Dry nitrogen enters a vacuum box through its rear wall. A hand valve sits outside, and a hose fitting inside leads the gas along the floor.

What the part has to do:
- Fit a 28.4 mm hole in the 8 mm stainless 304 wall, welded vacuum tight from inside.
- Take a G1/4 male thread (ISO 228), 9 mm long, at each end. Both seal on bonded washers of 20.57 mm outside diameter.
- Let the inner fitting's washer seat level with the wall's inside face.
- Limit the flow to 1.5 l/s with the supply at 1 bar gauge and the valve fully open, because the box's relief valve must keep up.
- Stand no more than 35 mm out from the wall.

Supply: 40 pieces a year. The box is wiped with alcohol and not baked.

Limiting the flow in the boss itself means that nobody can leave a separate restrictor out. A 2 mm hole has 3.1 mm²; at 0.2 l/s per mm² and 2 bar absolute it passes at most 1.3 l/s.

The part is turned from 304 bar. Both ends have a flat face and a G1/4 thread 10 mm deep, in a hole 12.5 mm deep with a flat floor. Two such holes take 25 mm. The boss is 32 mm long overall, 24 mm outside the wall and 8 mm through it, so the 2 mm orifice runs through the 7 mm of solid metal between them. The floors must be made flat, as drawn: the 118° point of an 11.8 mm drill goes 3.5 mm beyond its full diameter, and two such points would leave the orifice only 1.1 mm long. Drilled a little too deep, they would open it beyond 2 mm and the flow limit would be lost. So drill each hole until the point is at 12.5 mm at most, then finish it to 12.5 mm with a flat-ended cutter.

The outside diameter is 32 mm, stepped to a 28 mm spigot in the wall. The step seats on the outer face. The spigot ends flush inside, and a ring 3.7 mm wide remains round the inner washer, which keeps the weld off its seat.

CAD program (CadQuery, mm):

```python
"""Through boss."""

import cadquery as cq

WALL = 8
G14 = 13.16
G14_CORE = 11.8
BOSS_D = 32
BOSS_SPIGOT = 28
BOSS_H = 24
BOSS_THREAD = 10
BOSS_DRILLED = 12.5
ORIFICE = 2  # passes at most 1.3 l/s with the supply at 1 bar gauge


def boss(bore, *sockets):
    """The outer washer's seat lies on z = 0, the wall's outer face on z = -BOSS_H.

    The spigot ends flush with the inside of the wall.
    """
    part = (
        cq.Workplane("XY")
        .circle(BOSS_D / 2)
        .extrude(-BOSS_H)
        .faces("<Z")
        .workplane()
        .circle(BOSS_SPIGOT / 2)
        .extrude(WALL)
        .faces(">Z")
        .workplane()
        .hole(bore)
    )
    for socket in sockets:
        part = part.faces(socket).workplane().hole(G14, BOSS_THREAD)
        part = part.faces(socket).workplane().hole(G14_CORE, BOSS_DRILLED)
    return part


result = boss(ORIFICE, ">Z", "<Z")
```
